Fine depth setting on an edge trimmer router is done with one finger on this wheel, which turns a steel screw of 1 mm lead and must let the user count steps of 0.1 mm or less. The screw offers a knurled seat 11 mm in diameter, from the base's top face up to a 13.5 mm collar 14.5 mm above it; the wheel may not rub on the base, and at the lowest setting the motor head comes within 15 mm of the screw's axis. The finger pushes with up to 15 N at the rim, in fine wood dust, and 50,000 wheels are needed a year.

A step of 0.1 mm at 1 mm a turn needs at least ten marks that a finger can feel. The wheel has 14 flutes, so one flute is 0.07 mm. At 26 mm diameter they are 5.8 mm apart and 0.9 mm deep, and the rim stays 2 mm clear of the head.

It is injection moulded in PA6 directly round the screw's knurl. The nylon fills the knurl and shrinks onto it, so no key or glue is needed for the finger's 15 x 13 = 195 N·mm. The wheel is 14 mm high and starts 0.5 mm above the base, so it turns freely.

A ring-shaped pocket from below leaves a hub, a rim and a 2.2 mm top. The walls are then about 2 to 3 mm thick; a solid wheel would have 7.5 mm of nylon round the screw, which would cool slowly and sink. The flutes and pocket are drafted along the axis, and the upper edge is bevelled.

The model, in OpenSCAD:

```openscad
// Thumbwheel. z = 0 is its underside, 0.5 mm above the base's top face.

$fn = 96;

KNURL_D = 11;
WHEEL_D = 26;
WHEEL_H = 14;
WHEEL_FLUTES = 14;

eps = 0.01;
r = WHEEL_D / 2;

module turned(profile) {
    rotate_extrude() polygon(profile);
}

difference() {
    turned([[0, 0], [r, 0], [r - 0.25, WHEEL_H - 1.2], [r - 1.8, WHEEL_H], [0, WHEEL_H]]);

    turned([
        [7.7, -eps], [r - 2.8, -eps], [r - 2.8, 0],
        [r - 3.2, WHEEL_H - 2.2], [8, WHEEL_H - 2.2], [7.7, 0]
    ]);

    for (i = [0 : WHEEL_FLUTES - 1])
        rotate([0, 0, i * 360 / WHEEL_FLUTES])
            translate([r + 1.2, 0, -eps])
                cylinder(r1 = 2.1, r2 = 2.35, h = WHEEL_H + 2 * eps);

    translate([0, 0, -eps])
        cylinder(d = KNURL_D, h = WHEEL_H + 2 * eps);
}
```
